- Sets the outlet pressure of a gas regulator once, at the factory, by compressing its main spring.
- Datum: the outer face of the bonnet's nose. The M8 hole runs 12.5 mm down from it, in die-cast zinc.
- At the set pressure of about 3 bar, the dish on the spring must be held 21.8 mm below the datum.
- The spring adds 49 N, or 0.32 bar, per millimetre. It is 6 mm short of solid, and the diaphragm can take 1.8 mm of that.
- However far it is turned in, it must not press the spring solid or reach the relief valve's 5 bar.
- An M10 cap nut to DIN 1587, threaded 12 mm deep, lands on the datum face, covers the screw and locks it.
- Thrust: up to 650 N. Quantity: 10,000 a year.

The limit on travel decides the shape: the screw needs its own stop. I give it an M10 head on an M8 shank, since the head can't enter the M8 hole. The shank is 24 mm long, so at the set pressure the head stands 2.2 mm off the nose. Turned fully in, it adds 2.2 × 0.32 = 0.7 bar and stops near 3.8 bar, with 2 mm of spring travel left after the diaphragm's lift.

The same head carries the cap nut. It is 7 mm long and ends 9.2 mm above the nose, inside the nut's 12 mm. A 4 mm hexagon socket, 4 mm deep, turns it.

It is cold headed from C10C steel, with both threads rolled, then zinc plated. A 2 mm relief under the head, 6.2 mm across, lets the head land flat instead of jamming on the thread's run-out. A heading die can't form this undercut, so it is turned before the threads are rolled.

The model, in FreeCAD:

```python
"""Setting screw. Its head is threaded for the cap nut, and is the stop that keeps it from holding the valve open (ISO 2503).

z = 0 is the underside of the head, 2.2 mm above the bonnet's nose at the set pressure; z runs outward.
"""

import math

import FreeCAD as App
import Part
from FreeCAD import Vector

M8_D, M8_PITCH = 8, 1.25
M10_D = 10
PIPE_LEAD = 0.9
KEY_PLAY = 0.1
SET_SCREW_L, SET_HEAD, SET_KEY = 24, 7, 4  # its head lands 2.2 further in, at 3.8 bar and 3.8 mm short of a solid spring
GROOVE_W = 2


def key_socket(af, z0, z1):
    """For a hexagon key to ISO 2936."""
    across_corners = (af + KEY_PLAY) / math.cos(math.pi / 6)
    r = across_corners / 2
    corners = [Vector(r * math.cos(i * math.pi / 3), r * math.sin(i * math.pi / 3), z0) for i in range(6)]
    hexagon = Part.Face(Part.makePolygon(corners + corners[:1]))
    return hexagon.extrude(Vector(0, 0, z1 - z0))


def root(d, pitch):
    """Diameter of a male thread's relief or plain end."""
    return round(d - 1.4 * pitch, 1)


# Shank, thread relief and head
shank = Part.makeCylinder(M8_D / 2, SET_SCREW_L - GROOVE_W, Vector(0, 0, -SET_SCREW_L))
relief = Part.makeCylinder(root(M8_D, M8_PITCH) / 2, GROOVE_W, Vector(0, 0, -GROOVE_W))
head = Part.makeCylinder(M10_D / 2, SET_HEAD)
screw = shank.fuse(relief).fuse(head)

# Thread leads at both ends
ends = [
    e for e in screw.Edges
    if e.CenterOfMass.z < -SET_SCREW_L + 0.01 or e.CenterOfMass.z > SET_HEAD - 0.01
]
screw = screw.makeChamfer(PIPE_LEAD, ends)

result = screw.cut(key_socket(SET_KEY, SET_HEAD - SET_KEY, SET_HEAD))
Part.show(result)
```
